The hub joins a robot's wheel to its gearbox shaft and must let the wheel come off with one spanner; it passes 50 N m, and 48 N m of bending from side forces at the tyre. Taking the flat outer face of the gearbox's nose (61 mm across) as datum, the shaft has a 1 in 10 taper from 25.0 mm just behind it to 23.5 mm at 14 mm, a 5 mm key whose top lies 14 mm from the axis, and an M16 nut with a 32 mm flange that bears at 16.5 mm; the taper's tolerance can let the hub sit up to 2.5 mm further in. The wheel seats at 8 mm, with a 45 mm centre hole and three 9 mm holes on an 80 mm circle in a web 8 mm thick, and round the nose the gearbox's ribs stay 6.5 mm below the datum. Dry indoor use, 100 a year.

C45 is strong enough here and takes a ground taper. The hub is turned, broached for the key, ground in the bore, and zinc-plated against rust.

A 100 mm flange, 7 mm thick, gives the wheel its seat. A 44.94 mm pilot centres it, so the fastenings only clamp. The pilot stands 8.5 mm out, just beyond the wheel's web, and its end face carries the nut.

Three reamed 8.5 mm holes take knurled M8 studs pressed in from behind. The wheel then comes off with three nuts and the taper stays undisturbed. Torque puts 50/(3 × 0.04) = 417 N on each.

On a 1 in 10 taper, 0.25 mm of diameter moves the hub 2.5 mm. A recess 65 mm wide and 1.5 mm deep in its back leaves exactly that distance to the nose. Without it the flange, only 1 mm off, could meet the gearbox before the taper was tight.

The model, in build123d:

```python
"""Hub. z runs outward along the shaft's axis; the brief's datum, the outer face of the gearbox's nose, lies at z = 65.5."""

import math
from typing import NamedTuple
from build123d import *

class Holes(NamedTuple):
    """Like holes that go into a face. kind: drill, tap, ream or flat. bore: a counterbore's diameter and depth. sink: a countersink's diameter."""
    face: Plane
    spots: list
    d: float
    depth: float
    kind: str = "drill"
    through: bool = False
    bore: tuple = ()
    sink: float = 0


def polar(radius, count, start=0):
    return [(radius * math.cos(a), radius * math.sin(a)) for a in (math.radians(start + 360 * k / count) for k in range(count))]


def above(z):
    return Plane.XY.offset(z)


def taper_d(z):
    """The diameter of the hub's taper at level z."""
    return B6205[0] + K6 - TAPER * (z - TAPER_START)


PITCH = {2.5: 0.45, 3: 0.5, 4: 0.7, 5: 0.8, 6: 1, 8: 1.25}
DRILL_ANGLE = 118
B6205 = (25, 52, 15)
K6 = 0.01
HUB_BACK = 66.5
HUB_FACE = 73.5
HUB_END = 82
TAPER = 1 / 10
TAPER_START = 64.4
HUB_RECESS_D, HUB_MOUTH = 65, 68  # the hub can draw up 2.5 further before it meets the case's nose


class Key(NamedTuple):
    """A DIN 6885 key on +x: its sizes, the level of its middle, and the radii of the seat's floor and of the keyway's roof."""
    width: float
    height: float
    length: float
    z: float
    floor: float
    roof: float


HUB_KEY = Key(5, 5, 12, 73, 9, 14.3)
HUB_D, HUB_PILOT, STUDS = 100, 45, polar(40, 3, 60)
HUB_OUTSIDE = [(HUB_D, HUB_BACK, 0.5), (HUB_D, HUB_FACE, 0.5), (HUB_PILOT - 0.06, HUB_FACE), (HUB_PILOT - 0.06, HUB_END, 1)]
HUB_INSIDE = [(HUB_RECESS_D, HUB_BACK), (HUB_RECESS_D, HUB_MOUTH), (taper_d(HUB_MOUTH), HUB_MOUTH, 0.5), (taper_d(HUB_END), HUB_END)]
STUD_HOLES = Holes(above(HUB_FACE), STUDS, 8.5, HUB_FACE - HUB_BACK, "ream", True)


def hole_depths(holes):
    """How deep the finished size goes, and the diameter and depth of the drill before it."""
    if holes.kind == "tap":
        depth = holes.depth + 2.5 * PITCH[holes.d] * holes.through
        return depth, round(holes.d - PITCH[holes.d] + 0.01, 1), depth + 1.75 * PITCH[holes.d]
    depth = holes.depth + holes.through
    return (depth, round(holes.d - 0.2, 1), depth + 0.52) if holes.kind == "ream" else (depth, holes.d, depth)


def drill(*groups):
    """Cuts the holes from the piece that is being built. Threads are plain, at their major diameter."""
    for holes in groups:
        depth, pilot, pilot_depth = hole_depths(holes)
        r, point = holes.d / 2, 0 if holes.kind == "flat" else pilot / 2 / math.tan(math.radians(DRILL_ANGLE / 2))
        mouth = [(r, 0)]
        if holes.bore:
            mouth = [(holes.bore[0] / 2, 0), (holes.bore[0] / 2, -holes.bore[1]), (r, -holes.bore[1])]
        if holes.sink:
            mouth = [(holes.sink / 2, 0), (r, r - holes.sink / 2)]
        section = dict.fromkeys([(0, 0), *mouth, (r, -depth), (pilot / 2, -depth), (pilot / 2, -pilot_depth), (0, -pilot_depth - point)])
        cutter = Solid.revolve(Face(Wire.make_polygon([(x, 0, z) for x, z in section])), 360, Axis.Z)
        add([cutter.moved(holes.face.location * Pos(*spot)) for spot in holes.spots], mode=Mode.SUBTRACT)


def chamfered(outline, inside=False):
    """A turned outline as (diameter, z), with its chamfers worked out."""
    points = []
    for k, (d, z, *size) in enumerate(outline):
        if not size:
            points.append((d, z))
            continue
        end_face = (d + (9 if inside else -9), z)
        for far_d, far_z, *_ in (outline[k - 1] if k else end_face, outline[k + 1] if k + 1 < len(outline) else end_face):
            share = size[0] / math.hypot((far_d - d) / 2, far_z - z)
            points.append((d + (far_d - d) * share, z + (far_z - z) * share))
    return points


def half_section(outside, inside=None):
    """The sketch that a turned piece is revolved from."""
    bore = chamfered(inside, True) if inside else [(0, outside[0][1]), (0, outside[-1][1])]
    with BuildSketch(Plane.XZ) as section:
        Polygon(*[(d / 2, z) for d, z in chamfered(outside) + bore[::-1]], align=None)
    return section.sketch


def block(x0, x1, y0, y1, z0, z1, mode=Mode.ADD):
    with Locations((x0, y0, z0)):
        Box(x1 - x0, y1 - y0, z1 - z0, align=Align.MIN, mode=mode)


def keyway(key, z0, z1):
    block(0, key.roof, -key.width / 2, key.width / 2, z0, z1, Mode.SUBTRACT)


with BuildPart() as part:
    revolve(half_section(HUB_OUTSIDE, HUB_INSIDE), Axis.Z)
    keyway(HUB_KEY, HUB_BACK, HUB_END)
    drill(STUD_HOLES)

result = part.part
```
